- An oval surround for the hatch on top of a robotic mower. It gives the product its turquoise accent and carries the hatch.
- Datum: drive axle x = 0, ground z = 0, tail toward +x.
- Cover below: an oval rebate 3 mm deep, from x = −120 to 263, 156 mm wide. Six 2.9 mm screws come up from below, through the floors of wells about 10 mm under the cover's surface, at (−76, ±53), (50, ±65) and (200, ±58).
- Hatch and rear panel inside: together an oval from x = −92 to 242, 107 mm wide. The hatch ends at x = 186, and the fixed panel fills the rest from x = 188. Their edge stands above the cover by about 8 mm at the sides and 16 mm at the front.
- Hinge: two 4 mm pins across the mower at x = 169, z = 205.5, ends at y = ±57.5. Cradles on the cover hold them from below.
- The shut hatch has feet at (−52, ±43) that need a stop at z = 212.5.
- Load: a hand leaning on it with 100 N.
- Full sun; no painting. 60,000 a year.

The colour has to be in the plastic and survive years of sun, which points to ASA.

The frame bridges the step between cover and hatch with a sloping face, hollow below, about 2.4 mm thick. A solid ring of this section would sink and warp. Six bosses under the slope take the screws from below, so none shows. The frame stands on these bosses with its edges 0.2 mm above the rebate's floor. A leaning hand closes that gap, and then the whole rim helps to carry.

The hinge bearings are slots 4.3 mm wide, open below. The hatch's pins lie in them, and the cover's cradles close them when the frame is screwed down, so the hinge needs no other parts. Being open, the slots also come from the mould's core without slides. Two small ledges, 8 mm wide, stop the hatch's feet. As drawn they are too weak: the rim curves away from their straight ends, so only about 4.8 mm of the 8 joins it. A hand of 100 N on the front of the hatch puts 50 N on each, 6 mm from the rim: 300 N mm on 4.8 × 2.4² / 6 = 4.6 mm³ is 65 MPa, and ASA yields at about 45. Before the mould is made, the ledges must become 16 mm wide and follow the curve into the rim over their whole width, which brings this down to about 20 MPa. The slope carries low raised dots as decoration.

The model, in CadQuery:

```python
"""Frame."""

import math
import cadquery as cq

WALL, THIN = 3, 2.4  # walls of the large and of the small mouldings
DRAFT, PIN_DRAFT = 1, 0.7  # degrees, on walls and on core pins
COVE = WALL / 2
FRAME_OVAL = [(-122, 0), (-117, 29), (-102, 53), (-76, 71), (-41, 77), (10, 78), (76, 78), (142, 75), (198, 72), (236, 58), (258, 34), (265, 0)]
HATCH_OVAL = [(-93, 0), (-89, 21), (-79, 37), (-60, 48), (-33, 53), (12, 54), (76, 53), (140, 52), (190, 51), (221, 41), (238, 24), (244, 0)]
CROWN = [(-200, 168), (-160, 187), (-120, 201), (-80, 212), (0, 218), (100, 215), (200, 206), (280, 194), (360, 182)]
CAMBER = [(-200, 9), (-100, 11.5), (0, 13), (100, 13.5), (200, 10.5), (360, 5)]  # fall of the cover 100 to the side
HUMP_TOP, HUMP_Y, HUMP_R, HUMP_RISE, HUMP_BLEND = 227, 170, 106, 0.35, 29
HATCH_CROWN, HATCH_CAMBER = [(-100, 217), (-40, 219.5), (20, 219.5), (100, 217), (180, 212), (250, 205.5)], 6
REBATE = 3
HINGE_X = 169
HINGE_Z = 205.5
HINGE_D = 4
HINGE_Y = 33.5
HINGE_LENGTH = 24
HATCH_FEET, HATCH_REST = [(-52, 43), (-52, -43)], 212.5
FRAME_SCREWS = [(-76, 53), (50, 65), (200, 58)]
SMALL = (2.9, 5.5, 2.3, 3.3, 6.2)


def blend(values, u, odd=False):
    """A cubic B-spline over the stations, mirrored at nose and tail."""
    last = len(values) - 1
    i = max(min(math.floor(u), last - 1), 0)
    t = u - i
    weights = ((1 - t) ** 3, 3 * t ** 3 - 6 * t * t + 4, -3 * t ** 3 + 3 * t * t + 3 * t + 1, t ** 3)
    return sum(w / 6 * values[last - abs(last - abs(j))] * (-1 if odd and not 0 <= j <= last else 1) for j, w in enumerate(weights, i - 1))


def level(rows, x):
    """A fair curve through the rows (x, value), which doesn't overshoot between them."""
    rates = [(b[1] - a[1]) / (b[0] - a[0]) for a, b in zip(rows, rows[1:])]
    slopes = [rates[0], *(2 * p * q / (p + q) if p * q > 0 else 0 for p, q in zip(rates, rates[1:])), rates[-1]]
    k = min(max(sum(r[0] <= x for r in rows) - 1, 0), len(rows) - 2)
    h = rows[k + 1][0] - rows[k][0]
    t = (x - rows[k][0]) / h
    return (1 + 2 * t) * (1 - t) ** 2 * rows[k][1] + t * t * (3 - 2 * t) * rows[k + 1][1] + h * t * (1 - t) * ((1 - t) * slopes[k] - t * slopes[k + 1])


def ease(a, b, reach):
    """The higher of two surfaces, with a blend where they meet."""
    return max(a, b) + (max(reach - abs(a - b), 0) / reach) ** 3 * reach / 6


def steps(start, end, count):
    return [start + (end - start) * k / count for k in range(count + 1)]


def plan(rows, u, inset=0.0, z=0.0):
    """The point of a plan outline at station u, moved inward by inset."""
    xs, ys = zip(*rows)
    point = lambda v: cq.Vector(blend(xs, v), blend(ys, v, odd=True), z)
    way = (point(u + 1e-4) - point(u - 1e-4)).normalized()
    return point(u) + cq.Vector(way.y, -way.x, 0) * inset


def top(x, y):
    """Height of the top cover: a cambered crown, and a hump over each wheel."""
    dome = level(CROWN, x) - level(CAMBER, x) * (y / 100) ** 2
    return ease(dome, HUMP_TOP - x * x / (2 * HUMP_R) - HUMP_RISE * (HUMP_Y - abs(y)), HUMP_BLEND)


def hatch_top(x, y):
    return level(HATCH_CROWN, x) - HATCH_CAMBER * (y / 100) ** 2


def on(surface, p, drop=0.0):
    return cq.Vector(p.x, p.y, surface(p.x, p.y) - drop)


def ring(section, stations):
    """A solid lofted round the mower and mirrored across it. section(u) gives the closed cross-section
    as runs of points; each run becomes one smooth face, and a straight face joins it to the next."""
    cuts = [section(u) for u in stations]
    flat = [[p for run in cut for p in run] for cut in cuts]
    count, bands, first = len(flat[0]), [], 0
    for run in cuts[0]:
        last = first + len(run) - 1
        bands += [list(range(first, last + 1))] * (last > first) + [[last, (last + 1) % count]]
        first = last + 1
    faces = []
    for side in (1, -1):
        rails = []
        for i in range(count):
            points = [cq.Vector(cut[i].x, side * cut[i].y, cut[i].z) for cut in flat]
            ways = [(points[b] - points[a]) * (1 / (stations[b] - stations[a])) for a, b in ((0, 1), (-2, -1))]
            ways = [cq.Vector(0, w.y, 0) if abs(p.y) < 1e-6 else w for w, p in zip(ways, (points[0], points[-1]))]
            rails.append(cq.Edge.makeSpline(points, tangents=ways, parameters=stations, scale=False))
        for band in bands:
            if len(band) == 2:
                faces.append(cq.Face.makeRuledSurface(rails[band[0]], rails[band[1]]))
            else:
                faces.append(cq.Solid.makeLoft([cq.Wire.assembleEdges([rails[i]]) for i in band]).Faces()[0])
    return cq.Workplane(obj=cq.Solid.makeSolid(cq.Shell.makeShell(faces)))


def pair(rows):
    """Each row, and its mirror image on the other side."""
    return [(r[0], side * r[1], *r[2:]) for r in rows for side in ((1, -1) if r[1] else (1,))]


def taper(x, y, tip, root, d, draft=DRAFT):
    """A drafted boss or core pin, d across at its tip."""
    h = abs(root - tip)
    cone = cq.Solid.makeCone(d / 2, d / 2 + h * math.tan(math.radians(draft)), h, cq.Vector(x, y, tip), cq.Vector(0, 0, root - tip))
    return cq.Workplane(obj=cone)


def pilot(x, y, floor, mouth, screw):
    """The cored hole in which a screw forms its thread."""
    return taper(x, y, floor, mouth, screw[2] - 2 * abs(mouth - floor) * math.tan(math.radians(PIN_DRAFT)), PIN_DRAFT)


def rib(start, end, tip, root, t=1.6, draft=0.6):
    """A drafted rib between two points of the plan, t thick at its tip."""
    a, b = cq.Vector(*start, tip), cq.Vector(*end, tip)
    length = (b - a).Length
    grow = abs(root - tip) * math.tan(math.radians(draft))
    return (
        cq.Workplane(cq.Plane((a + b) * 0.5, xDir=b - a, normal=cq.Vector(0, 0, 1)))
        .rect(length, t)
        .workplane(offset=root - tip)
        .rect(length + 2 * grow, t + 2 * grow)
        .loft(ruled=True)
    )


def trim(body, at, normal):
    """The part of a boss or rib below a sloping roof."""
    return body.cut(cq.Workplane(cq.Plane(at, normal=normal)).rect(100, 100).extrude(100))


def stud(at, normal, r, h):
    """A raised dot, r in radius and h high."""
    ball = (r * r + h * h) / (2 * h)
    return cq.Solid.makeSphere(ball, at - normal * (ball - h), normal, math.degrees(math.asin(max(ball - h - 0.4, 0) / ball)), 90, 360)


ROUND = steps(0, 11, 66)


def screw_floor(x, y):
    return round(top(x, y) - 10)


def frame_slope(u, t):
    """A point of the frame's sloping face, from its foot (0) to its crest (1)."""
    foot, crest = on(top, plan(FRAME_OVAL, u)), on(hatch_top, plan(HATCH_OVAL, u, -5), 0.4)
    return foot + (crest - foot) * t - cq.Vector(0, 0, 2 * t * (1 - t))


def frame_section(u):
    low = lambda rows, inset: [on(top, plan(rows, u, inset), REBATE - 0.2)]
    crest = [frame_slope(u, 1), on(hatch_top, plan(HATCH_OVAL, u, -3.2), -0.2), on(hatch_top, plan(HATCH_OVAL, u, -0.6), -0.1)]
    foot, corner, eave = low(HATCH_OVAL, -2.1), on(hatch_top, plan(HATCH_OVAL, u, -2.4), 2.2), frame_slope(u, 0.93) - cq.Vector(0, 0, THIN)
    before, after = [corner + (p - corner).normalized() * COVE for p in (foot[0], eave)]
    under = [[before, before * 0.275 + corner * 0.45 + after * 0.275, after], [eave], [frame_slope(u, 0.2) - cq.Vector(0, 0, THIN)]]  # rounded under the crest
    return [low(FRAME_OVAL, -0.1), [frame_slope(u, t) for t in (0, 0.5, 0.97)], crest, low(HATCH_OVAL, -0.35), foot, *under, low(FRAME_OVAL, 2.2)]


def frame_normal(u, t):
    return (frame_slope(u, t + 0.01) - frame_slope(u, t - 0.01)).cross(frame_slope(u + 0.01, t) - frame_slope(u - 0.01, t)).normalized()


pin_end = HINGE_Y + HINGE_LENGTH + 0.4
frame = ring(frame_section, ROUND)

for x, y in pair(FRAME_SCREWS):
    off = lambda p: math.hypot(p.x - x, p.y - abs(y))
    u = min(steps(0, 11, 220), key=lambda v: off(frame_slope(v, 0.5)))
    t = min(steps(0.1, 0.9, 16), key=lambda v: off(frame_slope(u, v)))
    at, normal = frame_slope(u, t), frame_normal(u, t)
    boss = trim(
        taper(x, y, screw_floor(x, y), 230, SMALL[4]),
        cq.Vector(at.x, math.copysign(at.y, y), at.z - 1.2),
        cq.Vector(normal.x, normal.y * math.copysign(1, y), normal.z),
    )
    frame = frame.union(boss).cut(pilot(x, y, screw_floor(x, y) + 8.5, screw_floor(x, y), SMALL))

for x, y in HATCH_FEET:  # rests of the hatch
    frame = frame.union(rib((x, y - math.copysign(3, y)), (x, y + math.copysign(6.6, y)), HATCH_REST, HATCH_REST - THIN, 8))

for s in (1, -1):  # bearings of the hinge pins between two ribs, open below
    for x in (HINGE_X - HINGE_D / 2 - 1.3, HINGE_X + HINGE_D / 2 + 1.3):
        bearing = rib((x, s * 52.6), (x, s * (pin_end + 1)), HINGE_Z - 1.6, HINGE_Z + 4.5, 2)
        frame = frame.union(trim(bearing, cq.Vector(HINGE_X, s * pin_end, HINGE_Z + 2.9), cq.Vector(0.08, s * 0.45, 1)))
    r = HINGE_D / 2 + 0.15
    slot = (
        cq.Workplane("XZ", origin=(HINGE_X, s * 48, HINGE_Z))
        .moveTo(-r, 195 - HINGE_Z)
        .lineTo(-r, 0)
        .threePointArc((0, r), (r, 0))
        .lineTo(r, 195 - HINGE_Z)
        .close()
        .extrude(-s * (pin_end - 48))
    )
    frame = frame.cut(slot)

dots, run, column = [], 5.5, 0
for a, b in zip(steps(0, 8.3, 830), steps(0, 8.3, 830)[1:]):
    run += (frame_slope(b, 0.5) - frame_slope(a, 0.5)).Length
    if run >= 11:
        run, column = run - 11, column + 1
        for t in (0.22, 0.47, 0.72) if column % 2 and b < 7.2 else (0.34, 0.6):
            at, normal = frame_slope(b, t), frame_normal(b, t)
            dots += [stud(cq.Vector(at.x, s * at.y, at.z), cq.Vector(normal.x, s * normal.y, normal.z), 1.2, 0.45) for s in (1, -1)]
frame = frame.union(cq.Workplane().newObject(dots))

result = frame
```
